Where two leads enter a drone's motor pod, something must hold them, so that folding the arm doesn't tug at their soldered ends. They pass through a round plastic bore of 15 mm, 5 mm long. Both run 1.5 mm below its axis: a 4.6 mm power lead 3 mm to one side, and a 1.4 mm signal lead 4 mm to the other. It has to go on after the leads are drawn through, and work in vibration, dust and 40 °C air; the yearly need is 40.

Rubber can hold both leads without a screw if the bore does the squeezing. The grip is a disc of EPDM, 15.8 mm across, so the 15 mm bore presses it in by 0.8 mm. At 4 mm thick it can be cut flat by laser, which needs no mould.

A 4.6 mm hole takes the power lead at its own size, and the squeeze makes it tight. From that hole a slot 1.4 mm wide runs out through the rim, past the signal lead's place. It does two jobs: it holds the thin lead, and it lets the disc open and slip over both leads from the side. Once pushed into the bore, the slot is pressed shut on the signal lead. At least 2.2 mm of rubber remains between the large hole and the rim.

CAD program (build123d, mm):

```python
"""Cable grip. Slips over the arm's leads; the pod's bore squeezes it shut on them.
z runs along the bore's axis, and +x points down."""

from build123d import *

CABLE_WAY = 15
ARM_LEADS, GRIP_Y, GRIP_Z, GRIP_T = (4.6, 1.4), (-3, 4), -1.5, 4  # power and signal

with BuildPart() as grip:
    with BuildSketch():
        Circle(CABLE_WAY / 2 + 0.4)
        with Locations((-GRIP_Z, GRIP_Y[0])):
            Circle(ARM_LEADS[0] / 2, mode=Mode.SUBTRACT)
            Rectangle(ARM_LEADS[1], CABLE_WAY, align=(Align.CENTER, Align.MIN), mode=Mode.SUBTRACT)
    extrude(amount=GRIP_T)

result = grip.part
```
